On a 45° side slope the petrol in a mower's long, narrow tank runs to one end and the engine starves. Two cross walls are to form a sump in the tank's middle; this is the right-hand one.

Datum: the inside corner of tank back and floor.
- Inside the tank: 55.5 mm from back to front, 201 mm high. Floor and front meet in a 2 mm inside bend.
- A ball check valve lets fuel into the sump and stops it running back. Its 12 mm spigot sits 40 mm from the back and 10.5 mm up.
- The 8 mm suction pipe passes through, 13 mm from the back and 9.6 mm up, rising about 2° toward the outlet.
- Air must pass from end to end, and fuel too while the tank is filled.
- Fuel pushes on the wall with about 5 N; allow 25 N for sloshing.
- 150 a year.

The load is slight, so the wall can be as thin as welding allows. I use 1.5 mm DC01, laser-cut flat with both holes in the same cut. It needs no folds, because its edges are welded to the tank.

The tank's back goes on last, so the wall's rear edge can only be welded from outside. Separate plug welds would leave gaps between them, and even 0.1 mm would drain the sump within minutes on a slope. The back has no opening here yet, so I ask its designer for a 3 mm wide slot behind this wall, from the floor up to 188.5 mm, with its centre line 50.75 mm to the right of the tank's middle. The wall's rear edge is straight and lies behind the middle of that slot, with 0.75 mm open on each side. One weld along the whole length joins the edge to both sides of the slot and shuts it. The weld is then ground flush where the back lies against the frame's rear rail.

It fills the tank's 55.5 mm depth and is 188.5 mm high. That leaves 12.5 mm open under the tank's top for air and for fuel during filling. Only the lower front corner is rounded, to 2 mm, to sit in the bend.

The valve's hole is 12.2 mm. The pipe's is 8.4 mm, because the pipe crosses at a slight angle; the gap is closed by welding, or the sump would leak back through it.

Paint could come off inside a tank and block the fuel filter. The steel therefore stays bare and is oiled with the rest of the tank's inside.

The model, in build123d:

```python
"""Right baffle.

The brief's datum lies at x = -487, y = 379.5. x runs forward, y up, and z from the sump's side toward the tank's right end.
"""

import math
from build123d import *

TUBE = 50
REAR_X = -540
SHEET_T = 1.5
SHEET_R = 2
TANK_X = REAR_X + TUBE
TANK_DEPTH = 60
TANK_LOW = 378
TANK_TOP = 582
TANK_BACK_T = 3  # thickness of the tank's back
OUTLET_AT = (-270, 398)
SUMP_HALF, BAFFLE_GAP, VALVE_AT, VALVE_SPIGOT = 50, 14, (-447, 390), 12
PIPE_X = -474
PIPE_END_Z = 387
PIPE_HOLE = 8.4
BASE = (Align.CENTER, Align.CENTER, Align.MIN)
CUT = Mode.SUBTRACT


def path_through(points, close=False):
    """Lines through points (x, y); a third number rounds that corner."""
    spots, marks, edges = [Vector(p[0], p[1]) for p in points], [], []
    for k, (point, spot) in enumerate(zip(points, spots)):
        if len(point) < 3 or not point[2]:
            marks.append((spot, spot))
            continue
        back, on = (spots[k - 1] - spot).normalized(), (spots[(k + 1) % len(spots)] - spot).normalized()
        half = math.radians(back.get_angle(on)) / 2
        reach = point[2] / math.tan(half)
        middle = spot + (back + on).normalized() * (point[2] / math.sin(half) - point[2])
        marks.append((spot + back * reach, middle, spot + on * reach))
    for k, mark in enumerate(marks):
        if len(mark) == 3:
            edges.append(Edge.make_three_point_arc(*mark))
        if close or k + 1 < len(marks):
            edges.append(Edge.make_line(mark[-1], marks[(k + 1) % len(marks)][0]))
    return Wire(edges)


def outline(points):
    """The face inside such a path."""
    area = sum(a[0] * b[1] - a[1] * b[0] for a, b in zip(points, [*points[1:], points[0]]))
    return Face(path_through(points if area > 0 else points[::-1], close=True))


def holes(diameter, spots, plane=Plane.XY, reach=(-200, 200)):
    """Round holes square to a plane."""
    with Locations(*[plane.location * Pos(x, y, reach[0]) for x, y in spots]):
        Cylinder(diameter / 2, reach[1] - reach[0], align=BASE, mode=CUT)


PIPE_SLOPE = math.degrees(math.atan2(OUTLET_AT[1] - PIPE_END_Z, -OUTLET_AT[0]))
pipe_holes = [(PIPE_X, round(PIPE_END_Z + (SUMP_HALF + SHEET_T / 2) * math.tan(math.radians(PIPE_SLOPE)), 1))]

back, front, low, top = TANK_X + TANK_BACK_T, TANK_X + TANK_DEPTH - SHEET_T, TANK_LOW + SHEET_T, TANK_TOP - BAFFLE_GAP
with BuildPart() as piece:
    extrude(outline([(back, low), (front, low, SHEET_R), (front, top), (back, top)]), SHEET_T)
    holes(VALVE_SPIGOT + 0.2, [VALVE_AT])
    for at in pipe_holes:
        holes(PIPE_HOLE, [at])

result = piece.part
```
